We need the outer part of the magnet system that drives a precision balance's coil. It returns the magnet's flux to a ring gap. Datum: centre of its underside, z up, pan towards -y.

It stands on an aluminium shelf with 3.4 mm holes at (0, ±19), a 2.5 mm hole for a key at (-9.5, -16.5) and a 4.1 mm hole at the centre. A 4 mm pin there also centres a samarium-cobalt ring, 22 x 4.2 x 7 mm, and on it a pole 23 mm across at z 10 to 16. The coil, 30 mm across, hangs level with the pole and moves 0.4 mm each way. The lever arm passes at z 20.

A cover at z 33 stands on 15 mm spacers at (±19, 0). An M3 stop screw at (-9.5, -16.5) must reach z 19.7 and be set from below with a 1.5 mm key. A thermistor probe, 2.4 x 15 mm, must follow the magnet's temperature. The cell block leaves 24 mm in front of the axis. Yearly need: 3,000.

Flux has to go from the magnet's underside to the ring gap with little loss, so the pot is soft steel. A free-cutting grade suits turning from bar, and nickel plating keeps rust out of the gap.

The bore is 32 mm, 1 mm clear of the coil all round. The floor is 3 mm thick. At the magnet's edge the flux of 366 mm² of magnet passes through 2π x 11 x 3 = 207 mm². With an estimated 0.8 T in the magnet that makes 1.4 T, below the steel's saturation near 2 T.

The wall is 6 mm thick, which leaves 1.5 mm on each side of M3 threads on a 19 mm radius. Threads for the shelf enter from below and those for the cover from above, a quarter turn apart. Each is drilled 10 mm deep in a height of 18 mm, so in line they would meet.

The stop's hole runs right through for the key. The probe sits in a 2.5 mm hole in the wall, with its tip level with the magnet's seat.

CAD program (CadQuery, mm):

```python
"""Magnet pot."""

from math import cos, radians, sin, tan
import cadquery as cq

SIDES = (-1, 1)
POT_D, POT_H, POT_BORE, POT_FLOOR, POT_RING = 44, 18, 32, 3, 19
POT_FEET, POT_POSTS = [(0, s * POT_RING) for s in SIDES], [(s * POT_RING, 0) for s in SIDES]
STOP_AT = (-POT_RING * sin(radians(30)), -POT_RING * cos(radians(30)))
PROBE_AT = (-POT_RING * cos(radians(45)), POT_RING * sin(radians(45)))
CENTRE_D = 4


def tapped(d, core, thread, drilled):
    """Blind tapped holes, with the drill's point."""
    return (
        cq.Workplane("XZ")
        .polyline([
            (0, 0),
            (d / 2, 0),
            (d / 2, -thread),
            (core / 2, -thread),
            (core / 2, -drilled),
            (0, -drilled - core / 2 / tan(radians(59))),
        ])
        .close()
        .revolve(360, (0, 0, 0), (0, 1, 0))
    )


part = (
    cq.Workplane("XY")
    .circle(POT_D / 2)
    .circle(CENTRE_D / 2)
    .extrude(POT_H)
    .faces(">Z")
    .workplane(origin=(0, 0, POT_H))
    .hole(POT_BORE, POT_H - POT_FLOOR)
    .pushPoints([STOP_AT])
    .cboreHole(2.5, 3, 8)
    .pushPoints([PROBE_AT])
    .hole(2.5)
)

post_hole = tapped(3, 2.5, 8, 10)
for x, y in POT_POSTS:
    part = part.cut(post_hole.translate((x, y, POT_H)))

foot_hole = post_hole.rotate((0, 0, 0), (1, 0, 0), 180)
for x, y in POT_FEET:
    part = part.cut(foot_hole.translate((x, y, 0)))

result = part
```
